A detector tube, 60 mm across, about 1 kg and at 80 °C, lies level in an instrument that travels by van, and one bracket at each end carries it, 300 a year. The tube's axis is 40.5 mm above two rubber mounts with M4 threads, which stand 44 mm apart and 17 mm outside the tube's end face; three M4 rods come out of that face on a circle of 38.2 mm, one at the top, and their nuts clamp the bracket. At one end a 20 mm neck comes through the middle, with three high-voltage leads at (−15, 8.7), (15, 8.7) and (−18, 16.7) from the axis, across and up as seen from outside the tube; at the other, two hexagon posts, 5.5 mm across flats, pass 13 mm to either side of the axis, and one pattern should serve both ends.

Van travel gives the load. For a knock of 10 g along the tube, each bracket takes 50 N at about 38 mm above its bend, or 1.9 N m. A sheet 60 mm wide and 2.5 mm thick carries that with 30 MPa, so a simple angle will do, laser-cut and bent from 5052 with an inside radius of 2.5 mm.

The upright part is as wide as the tube, and its three 4.5 mm holes take the rods. The foot is 25 mm long and points away from the tube, so its two screws can be reached from above; at the amplifier's end, only before that is fitted.

To make one pattern serve both ends, I cut what either end needs into every piece. A 21 mm hole passes the neck. A slot 7.2 mm high and 33 mm long runs through it for the posts. Three 4 mm holes hold grommets for the leads. About 3 mm of metal remains between slot and lead holes, and the holes that an end doesn't use stay empty.

CAD program (build123d, mm):

```python
"""Cell bracket. The origin is on the tube's axis, in its end face; y is up, and z points away from the tube."""

import math
from typing import NamedTuple
from build123d import *

X, Y, Z = Vector(1, 0, 0), Vector(0, 1, 0), Vector(0, 0, 1)
CUT = Mode.SUBTRACT


def frame(origin, x=X, z=Z):
    return Location(Plane(origin, x_dir=x, z_dir=z))


def facing(origin, z):
    return Location(Plane(origin, z_dir=z))


def about(middle, size):
    return middle - size / 2, middle + size / 2


def grid(us, vs):
    return [(u, v) for u in us for v in vs]


def both(size):
    return -size, size


def on_circle(d, count, start=0):
    return [(d / 2 * math.cos(a), d / 2 * math.sin(a)) for a in (math.radians(start + 360 * k / count) for k in range(count))]


PITCH = {2: 0.4, 2.5: 0.45, 3: 0.5, 4: 0.7, 5: 0.8, 6: 1}
CLEARANCE = {2: 2.4, 2.5: 2.9, 2.9: 3.3, 3: 3.4, 4: 4.5, 5: 5.5}
COUNTERBORE = {2: 4.4, 2.5: 5, 2.9: 6.5, 3: 6.2, 4: 8, 5: 9.5}
CLINCH_HOLE = {3: 4.2, 4: 5.4}
STANDARD = {"Cap screw": "ISO4762 M", "Button screw": "ISO7380 M", "Countersunk screw": "ISO10642 M", "Set screw": "ISO4026 M", "Tapping screw": "TAPPING "}
CAP, BUTTON, SUNK, SET, TAPPING = STANDARD
SHEET = 1.5  # covers and carriers, bent at an inside radius of one thickness
PULLEY_MIDDLE = 11.5
BLOCK_T = 12
BLOCK_NOSE = 21
PULLEY_GAP = 1
BELT_BEHIND = -BLOCK_T - PULLEY_GAP - PULLEY_MIDDLE  # the long belt's plane on Y and Z
CLAMP_FACE = 7.5
RAIL_12 = dict(w=12, h=8, pitch=25, screw=3, head=6, sink=4.5, top=13, block_w=27, block_l=34.7, along=15, across=20, deep=3.5)
RAIL_7 = dict(w=7, h=4.8, pitch=15, screw=2, head=4.2, sink=2.3, top=8, block_w=17, block_l=22.5, along=8, across=12, deep=2.5)
Z_STRAP, Z_STRAP_HOLES = (10, 28, 4.5), both(11)
TRAVEL = {"X": (-260, 475), "Y": (-253, 2), "Z": (-330, 70), "plunger": (0, 64)}
SPINE_Y = (-36, 43)
SPINE_BACK = 3
Z_GEAR = frame((4, SPINE_Y[1] - SPINE_BACK - BLOCK_NOSE, 512), -Y, X)
Z_BELT = Z_GEAR.position.X + BELT_BEHIND
Z_BAND_X = 39.5
Z_BAND_BACK = SPINE_Y[1] - SPINE_BACK
Z_BAND_FIXED = 285
HEAD_Z = 110
SLIDE_X = (-13, 32)
SLIDE_Y = (15, 23)
EAR_Z = about(309, Z_STRAP[0])
CORD_Y = 16.5
CORD_CLIPS = [frame((x, CORD_Y, z), Y, X) for x, z in ((-SLIDE_X[0], 74), (-SLIDE_X[0], 125), (-SLIDE_X[0], 176), (SLIDE_X[1], 226), (SLIDE_X[1], 270))]  # on the slide's right edge
Z_CLAMP_AT = frame((Z_BELT, Z_GEAR.position.Y, 262), -Z, X)
TOOL_Z = (47, 64)
TOOL_PINS = [(x, -5) for x in both(15)]
ROD_X = 8.5
ROD_Y = 10.5
CLIP_T = 0.6
GUIDE_TRAVEL = 38
SEAT_Z = (110, 146)
SPRING_Z = (TOOL_Z[1] + CLIP_T, 138)
PLUNGER_TOP = 161
LEAD_X = 17
PLUNGER_RAIL_AT, PLUNGER_RAIL_L, PLUNGER_BLOCK = frame((0, SLIDE_Y[0], 198), Z, -Y), 96, -33
LEAD_BRACKET_Z = (260, 268)
MOUNT_H = 10
CASE_Z = (6, 183)
CROSS_RAIL = 12
RAIL_Z = (CASE_Z[0] + SHEET + CROSS_RAIL / 2, CASE_Z[1] - SHEET - CROSS_RAIL / 2)
CHASSIS_Z, CHASSIS_T = RAIL_Z[0] + CROSS_RAIL / 2, 2
DECK = CHASSIS_Z + CHASSIS_T
LEAD_BUSH_HOLE = 4
CELL_AT = frame((106, 295, 72), Y, X)
RING_D = 30
TAB_ANGLE = 30
CELL_D = 60
SLEEVE_D = 8
TIE_CIRCLE = RING_D + SLEEVE_D + 0.2  # the rods' sleeves centre the stack, and the top one clocks it
TIE_RODS = on_circle(TIE_CIRCLE, 3, 90)
INLET_D = 20
HIGH_VOLTAGE_HOLES = [on_circle(d, 1, angle)[0] for d, angle in ((34.6, TAB_ANGLE), (34.6, 180 - TAB_ANGLE), (49, TAB_ANGLE + 13))]  # first ring, pulsed grid, second grid
CELL_BRACKET_T, CELL_FOOT = 2.5, DECK + MOUNT_H - CELL_AT.position.Z
AMPLIFIER_HOLES = [(-13, 0), (13, 0)]


def outline(points):
    """A face through corners (u, v), or (u, v, radius) where they are rounded."""
    corners = []
    for before, here, after in zip(points[-1:] + points[:-1], points, points[1:] + points[:1]):
        p, radius = Vector(*here[:2]), here[2] if len(here) > 2 else 0
        back, on = (Vector(*before[:2]) - p).normalized(), (Vector(*after[:2]) - p).normalized()
        half = math.radians(back.get_angle(on)) / 2
        reach, rise = radius / math.tan(half), radius / math.sin(half) - radius
        corners.append((p + back * reach, p + (back + on).normalized() * rise, p + on * reach) if radius else (p, None, p))
    edges = []
    for (start, middle, end), following in zip(corners, corners[1:] + corners[:1]):
        if middle is not None:
            edges.append(Edge.make_three_point_arc(start, middle, end))
        if (following[0] - end).length > 1e-6:
            edges.append(Edge.make_line(end, following[0]))
    return Face(Wire(edges))


def oblong(u, v, r=0):
    return [(u[0], v[0], r), (u[1], v[0], r), (u[1], v[1], r), (u[0], v[1], r)]


def prism(along, points, reach, mode=Mode.ADD):
    """Extrudes an outline along X (corners in y, z), Y (x, z) or Z (x, y) from one coordinate to another."""
    plane = Plane.YZ if along == X else Plane.XZ if along == Y else Plane.XY
    extrude((plane * outline(points)).moved(Location(along * reach[0])), amount=reach[1] - reach[0], dir=along, mode=mode)


def slab(x, y, z, r=0, along=Z, mode=Mode.ADD):
    """A box between three pairs of coordinates; its edges that run along one axis may be rounded."""
    u, v, reach = (y, z, x) if along == X else (x, z, y) if along == Y else (x, y, z)
    prism(along, oblong(u, v, r), reach, mode)


def turn(profile, places=((0, 0, 0),), way=Z, mode=Mode.ADD):
    """Revolves an outline of (radius, height) about the given way, at each place."""
    solid = Solid.revolve(Plane.XZ * outline(profile), 360, Axis.Z)
    add([solid.moved(facing(place, way)) for place in places], mode=mode)


def drill(places, way, d, depth, lead_in=0.0):
    r = d / 2
    mouth = [(r + lead_in, 0), (r, lead_in)] if lead_in else [(r, 0)]
    turn([(0, 0), *mouth, (r, depth), (0, depth)], places, way, CUT)


def tap(places, way, d, depth, pitch=None):
    """A blind tapped hole: the thread, and the drilled core beyond it."""
    pitch = pitch or PITCH[d]
    core, end = round(d - pitch, 1) / 2, depth + 1.6 * pitch
    turn([(0, 0), (d / 2, 0), (d / 2, depth), (core, depth), (core, end), (0, end + 0.36 * core)], places, way, CUT)


def fold(along, path, t, reach, r=None):
    """A strip of bent sheet: path is one of its faces, and the metal lies to the left of it."""
    r, points = r or t, [Vector(*p) for p in path]
    ways = [(b - a).normalized() for a, b in zip(points, points[1:])]
    right, left = [], []
    for p, before, after in zip(points, ways[:1] + ways, ways + ways[-1:]):
        q, bend = p + Z.cross(before + after) * (t / (1 + before.dot(after))), round(before.cross(after).Z, 6)
        right.append((p.X, p.Y, 0 if not bend else r + t * (bend > 0)))
        left.append((q.X, q.Y, 0 if not bend else r + t * (bend < 0)))
    prism(along, right + left[::-1], reach)


class Screws(NamedTuple):
    """A pattern of like screws: where their heads bear, the way they are driven, and how much they clamp before the thread starts."""

    kind: str
    d: float
    length: float
    places: list
    way: Vector
    grip: float

    def at(self, depth):
        return [Vector(place) + self.way * depth for place in self.places]

    def moved(self, location):
        return self._replace(places=[(location * Pos(place)).position for place in self.places], way=turned_by(location, self.way))

    def clear(self, sunk=0.0, depth=None):
        """Cuts the clearance holes, with their countersinks, or with counterbores so deep."""
        r, depth = CLEARANCE[self.d] / 2, depth or self.grip
        if self.kind == SUNK:
            head = [(0, 0), (1.13 * self.d, 0), (r, 1.13 * self.d - r)]
        elif sunk:
            head = [(0, -sunk), (COUNTERBORE[self.d] / 2, -sunk), (COUNTERBORE[self.d] / 2, 0), (r, 0)]
        else:
            head = [(0, 0), (r, 0)]
        turn([*head, (r, depth), (0, depth)], self.places, self.way, CUT)

    def tap(self, through=0.0):
        """Cuts the threads: blind, or through a wall so thick."""
        if through:
            drill(self.at(self.grip), self.way, self.d, through)
        else:
            tap(self.at(self.grip), self.way, self.d, self.length - self.grip + 1.5 * PITCH[self.d])

    def clinch(self, t):
        drill(self.at(self.grip), self.way, CLINCH_HOLE[self.d], t)

    def threads(self, depth):
        """These threads as a bought part lists them."""
        return [thread(self.d, PITCH[self.d], a, b) for a, b in zip(self.at(self.grip), self.at(self.grip + depth))]


def turned_by(location, way):
    return (location * Pos(way)).position - location.position


def listed(vector):
    return [round(v, 4) for v in Vector(vector)]


def thread(d, pitch, start, end, male=False):
    return {"male": male, "d": d, "pitch": pitch, "from": listed(start), "to": listed(end)}


def rail_holes(rail, length):
    count = int((length - 0.8 * rail["w"]) // rail["pitch"]) + 1
    return [rail["pitch"] * (k - (count - 1) / 2) for k in range(count)]


def rail_screws(rail, length):
    grip = rail["h"] - rail["sink"]
    return Screws(CAP, rail["screw"], 8 if rail is RAIL_12 else 6, [(x, 0, grip) for x in rail_holes(rail, length)], -Z, grip)


def block_screws(rail, blocks, length):
    grip = length - rail["deep"] + 0.5
    holes = [(block + x, y) for block in blocks for x, y in grid(about(0, rail["along"]), about(0, rail["across"]))]
    return Screws(CAP, rail["screw"], length, [(x, y, rail["top"] + grip) for x, y in holes], -Z, grip)


def z_strap_screws(kind, length, wall):
    return Screws(kind, 3, length, [(0, y, -wall) for y in Z_STRAP_HOLES], Z, wall)


CLAMP_SCREWS = Screws(CAP, 3, 12, [(x, 0, -0.2) for x in both(5.5)], Z, CLAMP_FACE + 0.2)
Z_BAND_STRAPS = frame((Z_BAND_X, Z_BAND_BACK, Z_BAND_FIXED), Z, -Y), frame((Z_BAND_X, SLIDE_Y[0], sum(EAR_Z) / 2), Z, -Y)  # on the spine, and on the slide
Z_STRAP_SCREWS = [z_strap_screws(*screw).moved(place) for screw, place in zip(((SUNK, 8, SPINE_BACK), (CAP, 12, SLIDE_Y[1] - SLIDE_Y[0])), Z_BAND_STRAPS)]
CORD_CLIP_SCREW = Screws(CAP, 2, 6, [(3.5, 0, 2.4)], -Z, 2.4)
TOOL_SCREWS, SEAT_SCREWS = (Screws(CAP, 3, 12, [(x, SLIDE_Y[1] - 3.5, z) for x in both(3.7)], -Y, 4.5) for z in (sum(TOOL_Z) / 2, SEAT_Z[1] - 3.5))
ROD_SCREWS = Screws(SUNK, 2, 8, [(x, ROD_Y, 0) for x in both(ROD_X)], Z, 3)
PLUNGER_BLOCK_SCREWS = block_screws(RAIL_7, [PLUNGER_BLOCK], 12).moved(PLUNGER_RAIL_AT)
CELL_SCREWS = Screws(BUTTON, 4, 6, [(x, CELL_FOOT + CELL_BRACKET_T, 17) for x in both(22)], -Y, CELL_BRACKET_T)


def rod_places(z):
    return [(x, ROD_Y, z) for x in both(ROD_X)]


def guide(bench, piece, rail, length, blocks, body, way=Z, travel=45):
    """A rail with its blocks, screwed down in every hole; the blocks are pushed along to clear the holes under them."""
    block, screws = "Guide block" if rail is RAIL_12 else "Plunger guide block", rail_screws(rail, length)
    names = bench.step([bench.copy(piece), *(bench.copy(block, Pos(x, 0, 0), body) for x in blocks)], way, travel)
    covered = [p for p in screws.places if any(abs(p[0] - x) < (rail["block_l"] + rail["head"]) / 2 for x in blocks)]
    bench.screw(screws._replace(places=[p for p in screws.places if p not in covered]))
    bench.screw(screws._replace(places=covered))
    bench.steps[-1]["aside"] = dict.fromkeys(names[1:], listed(turned_by(bench.origin, X * math.copysign(3 * rail["block_l"], -blocks[0]))))


def head(tower):
    """Slide and needle guide; the plunger's motor and the syringe tool follow once the slide is on its blocks."""
    unit = tower.aside("head", Pos(0, 0, HEAD_Z), "slide")
    unit.put("Z slide")
    unit.clamp = unit.put("Belt clamp", Z_CLAMP_AT, -X)
    unit.screw(CLAMP_SCREWS.moved(Z_CLAMP_AT))
    unit.put("Z band strap", Z_BAND_STRAPS[1], -Y)
    unit.screw(Z_STRAP_SCREWS[1])
    for place in CORD_CLIPS:
        unit.at(place).put("Cord clip", travel=10)
        unit.screw(CORD_CLIP_SCREW.moved(place))
    base = unit.aside("tool base")
    base.put_all("Flag pin", [Pos(x, y, TOOL_Z[0]) for x, y in TOOL_PINS], join=(base.put("Tool base"), "press"))
    base.put_all("Guide rod", [Pos(p) for p in rod_places(0)], -Z, 70, "needle guide")
    base.put_all("E-clip", [frame(p, -Y) for p in rod_places(TOOL_Z[1])], Y, 10, "needle guide")
    foot = base.aside("needle guide", body="needle guide")
    foot.put("Vial magnet", way=-Z, join=(foot.put("Needle guide"), "glue"))
    base.bring(foot, -Z)
    base.screw(ROD_SCREWS, "needle guide")
    unit.bring(base, -Y)
    unit.screw(TOOL_SCREWS)
    unit.put_all("Guide spring", [Pos(p) for p in rod_places(SPRING_Z[0])], travel=240)
    unit.put("Spring seat", travel=200)
    unit.screw(SEAT_SCREWS)
    guide(unit.at(PLUNGER_RAIL_AT), "Plunger rail", RAIL_7, PLUNGER_RAIL_L, [PLUNGER_BLOCK], "plunger")
    unit.put("Plunger carriage", way=-Y, body="plunger")
    unit.screw(PLUNGER_BLOCK_SCREWS, "plunger")
    unit.joint("plunger", "slide", "slide", (0, 0, PLUNGER_TOP), range=TRAVEL["plunger"])
    unit.joint("needle guide", "slide", "slide", (0, ROD_Y, TOOL_Z[0]), range=(0, GUIDE_TRAVEL), holds_by="load")
    unit.joint("plunger motor", "hinge", "slide", (LEAD_X, 0, LEAD_BRACKET_Z[1]))
    return unit


t = CELL_BRACKET_T
with BuildPart() as bracket:
    fold(X, [(CELL_FOOT, 25), (CELL_FOOT, 0), (CELL_D / 2, 0)], t, about(0, CELL_D))
    drill([(0, 0, 0)], Z, INLET_D + 1, t)
    slab(both(AMPLIFIER_HOLES[1][0] + 3.6), both(3.6), (0, t), 3.5, mode=CUT)
    drill([(x, y, 0) for x, y in TIE_RODS], Z, CLEARANCE[4], t)
    drill([(-x, y, 0) for x, y in HIGH_VOLTAGE_HOLES], Z, LEAD_BUSH_HOLE, t)
    CELL_SCREWS.clear()

result = bracket.part
```
